- Fixed foot of a palletizing robot's turning joint. Datum: turning axis, underside z = 0.
- Below: a flat steel plate with a 240 mm hole on the axis and eight M20 threads at (±262, ±160) and (±160, ±262) mm.
- Slewing ring: 540 outside, seated at z = 105; twelve M12 on a 505 circle.
- Reducer inside the ring: its foot at z = 60, on a spacer 6 thick that is ground to the measured heights of ring and reducer; seat for the spacer at z = 54, 250 across; eight M16 on a 200 circle, put in from below through the spacer.
- Cable tube on the axis: 62 outside where it is held, 57 bore.
- Stop block for the swing: foot 63.5 x 89, centred 322 from the axis on a diagonal, at z = 33; four M12 at ±18 radially and ±32 across, and a 20 mm pin.
- Loads: about 26 kN m of tilting in an emergency stop; 8 kN m peak torque.
- Dust, indoors. 300 a year.

Ring, reducer and stop each want a seat at another height on one stiff body. That suits a sand casting in grey iron, and 300 a year carries the pattern.

The foot is a 580 mm square, 30 thick. From it rises a drum, 552 outside and 465 inside at the top. Its 43 mm wall takes the ring's M12 threads: 4 × 26 / (12 × 0.505) = 17 kN on the worst screw. A rim 3 mm high, bored 540.4, centres the ring. The boss for the reducer is 260 across, and its screws are sunk into the underside.

Walls have 2 degrees of draft and 8 mm fillets. The stop gets a raised pad, so only that patch is milled, and a reamed hole for its pin. An annular relief underneath leaves less face to machine. Four 11 mm holes go through the floor between boss and drum.

The part in CadQuery (millimetres):

```python
"""Base."""

import math
import cadquery as cq


def sin(angle):
    return math.sin(math.radians(angle))


def cos(angle):
    return math.cos(math.radians(angle))


def polar(length, angle, start=(0, 0)):
    return start[0] + length * cos(angle), start[1] + length * sin(angle)


def ring_of(count, pitch_circle, first=0):
    return [polar(pitch_circle / 2, first + 360 * k / count) for k in range(count)]


def corners(x, y):
    return [(i * x, j * y) for i in (-1, 1) for j in (-1, 1)]


CLEAR = {16: 17.5, 20: 22}
SINK = {16: (26, 17), 20: (33, 8)}
LEAD_IN = 1
COUNTERSINK = 0.6
TOOLING_HOLE = 11
BASE, BASE_R, BASE_THICK, BASE_DRAFT = 580, 30, 30, 2
BASE_SCREWS = corners(262, 160) + corners(160, 262)
DRUM_D, DRUM_BORE, DRUM_HIGH, DRUM_RIM, DRUM_PILOT, CAST_FILLET = 552, 465, 105, 3, 540.4, 8  # the rim centres the slewing ring
BOSS_D = 260
BOSS_HIGH = 54
GUARD_BORE = 57.15
GUARD_SEAT = 62
GUARD_SEAT_DEEP = 30
DRAINS, RELIEF, RELIEF_DEEP = ring_of(4, 360, 45), (155, 205), 7
RING_OUTER_SCREWS = ring_of(12, 505, 15)
CYCLO_FOOT_SCREWS = ring_of(8, 200, 22.5)
STOP_ANGLE, STOP_RADIUS, STOP_PAD = -45, 322, 3
STOP_LONG = 63.5
STOP_FOOT = 88.9
STOP_SCREWS = corners(18, 32)
SHEAR_PIN = 20


def about(centre, points):
    return [(centre[0] + x, centre[1] + y) for x, y in points]


def turned_by(angle, points):
    return [(x * cos(angle) - y * sin(angle), x * sin(angle) + y * cos(angle)) for x, y in points]


def holes(points, z, d, depth):
    """Plain or tapped holes, from height z; a negative depth goes down."""
    return cq.Workplane("XY", origin=(0, 0, z)).pushPoints(points).circle(d / 2).extrude(depth)


def mouth(point, z, d, wider, deep):
    """The conical mouth of a bore, going down from height z."""
    return cq.Solid.makeCone(d / 2 + wider, d / 2, deep, cq.Vector(*point, z), cq.Vector(0, 0, -1))


def turned(section):
    """A round piece from its (radius, z) section."""
    return cq.Workplane("XZ").placeSketch(section).revolve(360, (0, 0, 0), (0, 1, 0))


STOP_AT = polar(STOP_RADIUS, STOP_ANGLE)
STOP_BASE_SCREWS = about(STOP_AT, turned_by(STOP_ANGLE, STOP_SCREWS))


def base_casting():
    """The base as it leaves the sand."""
    lean = sin(BASE_DRAFT) / cos(BASE_DRAFT)
    top = DRUM_HIGH + DRUM_RIM
    drum, hub = top - BASE_THICK, BOSS_HIGH - BASE_THICK

    plate = (
        cq.Workplane("XY", origin=(0, 0, BASE_THICK))
        .placeSketch(cq.Sketch().rect(BASE, BASE).vertices().fillet(BASE_R))
        .extrude(-BASE_THICK, taper=BASE_DRAFT)
    )

    foot = DRUM_D / 2 + drum * lean
    drum_section = (
        cq.Sketch()
        .polygon([
            (0, BASE_THICK - 1),
            (foot + CAST_FILLET + 1, BASE_THICK - 1),
            (foot + CAST_FILLET + 1, BASE_THICK),
            (foot, BASE_THICK),
            (DRUM_D / 2, top),
            (DRUM_BORE / 2, top),
            (DRUM_BORE / 2 - drum * lean, BASE_THICK),
            (BOSS_D / 2 + hub * lean, BASE_THICK),
            (BOSS_D / 2, BOSS_HIGH),
            (0, BOSS_HIGH),
            (0, BASE_THICK - 1),
        ])
        .vertices(cq.selectors.BoxSelector(
            (BOSS_D / 2, BASE_THICK - 0.5, -1), (foot + 1, BASE_THICK + 0.5, 1)))
        .fillet(CAST_FILLET)
    )

    stop_pad = (
        cq.Workplane("XY", origin=(*STOP_AT, BASE_THICK))
        .placeSketch(cq.Sketch().rect(STOP_LONG + 4, STOP_FOOT + 4, angle=STOP_ANGLE).vertices().fillet(5))
        .extrude(STOP_PAD, taper=BASE_DRAFT)
    )

    (inner, outer), flare = RELIEF, CAST_FILLET / RELIEF_DEEP
    relief_section = (
        cq.Sketch()
        .polygon([
            (inner - flare, -1),
            (outer + flare, -1),
            (outer - CAST_FILLET, RELIEF_DEEP),
            (inner + CAST_FILLET, RELIEF_DEEP),
            (inner - flare, -1),
        ])
        .vertices(">Y")
        .fillet(CAST_FILLET)
    )

    return plate.union(turned(drum_section)).union(stop_pad).cut(turned(relief_section))


stop_top = BASE_THICK + STOP_PAD

result = (
    base_casting()
    .cut(holes([(0, 0)], DRUM_HIGH, DRUM_PILOT, DRUM_RIM))
    # a fitted bore with a 30 degree lead-in
    .cut(holes([(0, 0)], BOSS_HIGH, GUARD_SEAT, -GUARD_SEAT_DEEP))
    .cut(mouth((0, 0), BOSS_HIGH, GUARD_SEAT, LEAD_IN * sin(30) / cos(30), LEAD_IN))
    .cut(holes([(0, 0)], 0, GUARD_BORE, BOSS_HIGH))
    # clearance holes, counterbored for socket screws
    .cut(holes(BASE_SCREWS, BASE_THICK, CLEAR[20], -BASE_THICK))
    .cut(holes(BASE_SCREWS, BASE_THICK, SINK[20][0], -SINK[20][1]))
    .cut(holes(CYCLO_FOOT_SCREWS, 0, CLEAR[16], BOSS_HIGH))
    .cut(holes(CYCLO_FOOT_SCREWS, 0, *SINK[16]))
    .cut(holes(RING_OUTER_SCREWS, DRUM_HIGH, 12, -27))
    .cut(holes(STOP_BASE_SCREWS, stop_top, 12, -stop_top))
    # a reamed hole with a countersunk mouth
    .cut(holes([STOP_AT], stop_top, SHEAR_PIN, -stop_top))
    .cut(mouth(STOP_AT, stop_top, SHEAR_PIN, COUNTERSINK, COUNTERSINK))
    .cut(holes(DRAINS, 0, TOOLING_HOLE, BASE_THICK))
)
```
